Each arm of a toy quadcopter holds a coreless motor, 6 mm in diameter and 12 mm long, in a 7.9 mm hole through a 1 mm board. From the board's underside on the hole's axis, the motor sits from −5.5 to 6.5 mm with its 0.8 mm shaft upwards, and the propeller's hub starts at 8.0 mm. A half-round notch, 1.2 mm across, lies on the hole's edge, 35 degrees anticlockwise from the arm's outward direction as seen from above. Pressing the propeller on pushes the motor down with up to 28 N. The holder also lands the aircraft, lets the motor cool, leaves its leads a way out below, and must fit without tools or glue. At four per aircraft, 800,000 are needed a year.

The holder goes in from above and the motor from below, so each locks the other. A barrel 0.08 mm over the hole presses in until four short flanges stop on the board. Two clips then spring out 0.4 mm beneath it, and their 32 degree barbs draw the flanges down. Once the motor is in, the clips cannot bend back.

Each clip bends over 4.4 mm: 1.5 × 0.9 × 0.4/4.4² = 2.8% strain, and more because it is curved. Polypropylene stands that.

Six ribs grip the can with 0.04 mm interference, and a 0.75 mm lid stops it at the top. Ledges in two feet snap under it and bear 28 N on 2.5 mm², or 11 MPa. The feet reach 1.4 mm below the motor for landing, and the clips end higher up, which lets the leads out between the feet. A key sits in the notch.

It is injection moulded. Two side cores form the ledges through windows that also cool the can.

The part in CadQuery (millimetres):

```python
"""Motor cage. Pressed into the arm from above. The motor, pushed in from below, snaps over the ledges of the feet and wedges the two clips out."""

import math
import cadquery as cq

DRAFT = 1
SIDES = (1, -1)
BOARD_T = 1
POD_HOLE = 7.9
KEYWAY_D, KEY_ANGLE = 1.2, 35  # keeps each cage from twisting
CAN_D = 6
CAN_L = 12
CAN_Z = -5.5
CAGE_R, CAGE_LID, CAGE_FLANGE_R, CAGE_SPLIT, FOOT_Z = 3.9, 0.75, 4.5, 4.2, -6.9
SLOT_ANGLE, CAGE_SLOT, CLIP_Z, BARB, CAGE_DRAFT = 31, 1, -1.4, 0.4, 0.6
CAGE_GRIP, BARB_WEDGE = 0.08, 30  # the cage is pressed into the arm, and its sloping barbs draw it down on its stops
SEAT_RIB_ANGLE, SEAT_RIB_ARC = 37, 10
LEDGE, LEDGE_W, LEDGE_PLAY = 0.6, 2.4, 0.1  # in each foot, under the motor; 2.5 mm2 in all bear 75 N
GRIP = 0.04  # interference of the press fits


def tan(degrees):
    return math.tan(math.radians(degrees))


def turned(body, heading):
    """A body turned about z to a heading."""
    return body.rotate((0, 0, 0), (0, 0, 1), heading)


def section(points, heading=0, arc=360):
    """A half section (radius, height) revolved about z, starting at a heading."""
    return turned(cq.Workplane("XZ").polyline(points).close().revolve(arc, (0, 0, 0), (0, 1, 0)), heading)


CAGE_BORE_R = (CAN_D - GRIP) / 2
CAN_TOP = CAN_Z + CAN_L
LEDGE_X, LEDGE_Z = CAN_D / 2 - LEDGE, CAN_Z - LEDGE_PLAY
BARB_R, FIT_R = POD_HOLE / 2 + BARB, (POD_HOLE + CAGE_GRIP) / 2
BARB_Z = -(BARB_R - FIT_R) * tan(BARB_WEDGE)


def cage_slot(heading):
    """One of four drafted slots, open at the foot, that part the two clips from the two feet."""
    half = CAGE_SLOT / 2
    wide = half + (CAGE_SPLIT - FOOT_Z + 1) * tan(DRAFT)
    points = [(wide, FOOT_Z - 1), (half, CAGE_SPLIT), (-half, CAGE_SPLIT), (-wide, FOOT_Z - 1)]
    return turned(cq.Workplane("YZ", origin=(2, 0, 0)).polyline(points).close().extrude(4), heading)


def cage_window(foot, length):
    """The window over a foot's ledge: it cools the can, and a side core forms the ledge through it."""
    window = cq.Workplane(origin=(LEDGE_X, 0, LEDGE_Z)).box(length, LEDGE_W, CAN_TOP - LEDGE_Z, centered=(False, True, False))
    return turned(window, foot)


def outer(z):
    return CAGE_R - abs(z - BOARD_T) * tan(CAGE_DRAFT), z


def inner(z):
    return CAGE_BORE_R + (CAGE_SPLIT - z) * tan(CAGE_DRAFT), z


flange_top, lid, root = BOARD_T + CAGE_LID, CAN_TOP + CAGE_LID, CAGE_R - 0.3
stop = [(root, -0.5), (FIT_R, -0.1), (FIT_R, BOARD_T), (CAGE_FLANGE_R, BOARD_T), (CAGE_FLANGE_R, flange_top), (root, flange_top)]
barb = [(root, CLIP_Z), (BARB_R, BARB_Z - 0.2), (BARB_R, BARB_Z), (FIT_R, 0.02), (FIT_R, BOARD_T), (root, BOARD_T + 2)]
ledge = [(LEDGE_X, LEDGE_Z), (LEDGE_X, LEDGE_Z - 0.3), (root - 0.4, FOOT_Z + 0.1), (root - 0.1, FOOT_Z + 0.1), (root - 0.1, LEDGE_Z)]
rim = cq.selectors.RadiusNthSelector(-1)

seat = [(1.1, lid), (1.1, CAN_TOP), (CAGE_BORE_R, CAN_TOP), inner(CAGE_SPLIT), inner(FOOT_Z + 0.4), (inner(FOOT_Z)[0] + 0.2, FOOT_Z)]
cage = section([*seat, outer(FOOT_Z), outer(BOARD_T), outer(lid)])
cage = cage.faces("<Z").edges(rim).fillet(0.2)
cage = cage.faces(">Z").edges(rim).fillet(0.7)
for clip in (90, 270):
    cage = cage.union(section(stop, clip + SLOT_ANGLE, 180 - 2 * SLOT_ANGLE).faces(">Z").edges(rim).fillet(0.3))
    cage = cage.union(section(barb, clip - SLOT_ANGLE, 2 * SLOT_ANGLE))

# Six straight ribs in the drafted bore grip the can: two in each foot, and one behind each clip.
rib = [(CAGE_BORE_R, CAGE_SPLIT), (CAGE_BORE_R, CAN_Z), (root - 0.3, FOOT_Z + 0.1), (root, FOOT_Z + 0.1), (root, CAGE_SPLIT)]
for heading in (foot + angle for foot in (0, 180) for angle in (-SEAT_RIB_ANGLE, SEAT_RIB_ANGLE, 90)):
    cage = cage.union(section(rib, heading - SEAT_RIB_ARC / 2, SEAT_RIB_ARC))

below_clip = [(2, CLIP_Z + 0.8), (root - 0.35, CLIP_Z), (5, CLIP_Z), (5, FOOT_Z), (2, FOOT_Z)]
for clip in (90, 270):
    cage = cage.cut(section(below_clip, clip - SLOT_ANGLE, 2 * SLOT_ANGLE))
for foot in (0, 180):
    cage = cage.union(turned(cq.Workplane("XZ").polyline(ledge).close().extrude(LEDGE_W / 2, both=True), foot))
    cage = cage.cut(cage_window(foot, 3))
for heading in (clip + s * SLOT_ANGLE for clip in (90, 270) for s in SIDES):
    cage = cage.cut(cage_slot(heading))

key = cq.Workplane(origin=(CAGE_R, 0, -0.5)).circle(KEYWAY_D / 2 - 0.1).extrude(BOARD_T + 0.5)
cage = cage.union(turned(key, KEY_ANGLE))

result = cage
```
